A small shuttle valve opens whichever of two oil lines has the lower pressure. This stem is one half of its moving member; a poppet screwed to its far end is the other half.

- Datum: the middle of a 7 mm bore, 24 mm long, whose two sharp ends are the valve seats.
- The stem closes one seat and the poppet the other. Total travel: 2 mm.
- Poppet: M3 female thread, 7 mm deep, in a flat face; from that face a 45° cone starts at 4.8 mm diameter.
- The stem's head moves in a 13.5 mm bore, which narrows to 9.9 mm from 20 mm beyond the datum.
- Pressure on a closed seat: 138 bar. Flow past the open one: 1.75 l/min.
- It must be possible to tighten the joint from both ends.
- 400 a year.

Length is what matters, because it sets the travel. Both 45° cones touch their seats on a 7 mm circle, 1.1 mm beyond the 4.8 mm shank. With a 23.8 mm shank the two circles are 26 mm apart, 2 mm more than the seats.

The 4.8 mm shank leaves 20 mm² in the bore, so 1.75 l/min passes at about 1.4 m/s. The head is 8.4 mm across and leaves 88 mm² round itself in the 13.5 mm bore. With its seat open it ends 21.9 mm from the datum, 1.9 mm into the narrowing, and leaves 22 mm² in the 9.9 mm bore. That is still more than at the shank, so it does not throttle the flow further.

A closed seat carries 13.8 x 38.5 mm² = 530 N on a narrow line. The cone is therefore hardened and ground, and 42CrMo4 allows that. The rest is turned from bar in one chucking. For grinding, the stem is held by its shank, which keeps cone and shank concentric.

The far end carries a 6 mm long M3 stud, 4.4 mm of thread with a 1.6 mm relief behind it, so the poppet seats on the shoulder. A 1.6 mm screwdriver slot in the head holds the stem while the poppet is tightened.

The part in OpenSCAD (millimetres):

```openscad
/*
Shuttle stem. z = 0 is where shank and cone meet, 10.9 mm from the middle of the bore with this seat closed; the head points to +z.
*/

$fn = 96;

eps = 0.01;

SAE4_CORE = 9.9;  // 7/16-20
SEAT_Y = 12;
SEAT_D = 7;
SHUTTLE_TRAVEL = 2;
STEM_D = 4.8;
POPPET_D = 8.4;
STEM_HEAD = 9;
LAND_D = SAE4_CORE - 0.2;
SLOT_W = 1.6;
SLOT_DEPTH = 2.5;
STEM_THREAD = 6;
CONE_Y = SEAT_Y - (SEAT_D - STEM_D) / 2;
CONE_L = (POPPET_D - STEM_D) / 2;
STEM_L = 2 * CONE_Y + SHUTTLE_TRAVEL;
STEM_RELIEF_D = 2.3;
STEM_RELIEF_W = 1.6;
CONE = [[STEM_D / 2, 0], [POPPET_D / 2, CONE_L]];
STEM = [
    [1.1, -STEM_L - STEM_THREAD],
    [1.5, -STEM_L - STEM_THREAD + 0.4],
    [1.5, -STEM_L - STEM_RELIEF_W],
    [STEM_RELIEF_D / 2, -STEM_L - STEM_RELIEF_W],
    [STEM_RELIEF_D / 2, -STEM_L],
    [STEM_D / 2, -STEM_L],
    each CONE,
    [POPPET_D / 2, STEM_HEAD]
];


// A turned piece from half its section, closed along the axis.
module turned(outside) {
    rotate_extrude()
        polygon([
            each outside,
            [0, outside[len(outside) - 1][1]],
            [0, outside[0][1]]
        ]);
}


module driver_slot(z) {
    translate([-SLOT_W / 2, -LAND_D, z - SLOT_DEPTH])
        cube([SLOT_W, 2 * LAND_D, SLOT_DEPTH + eps]);
}


difference() {
    turned(STEM);
    driver_slot(STEM_HEAD);
}
```
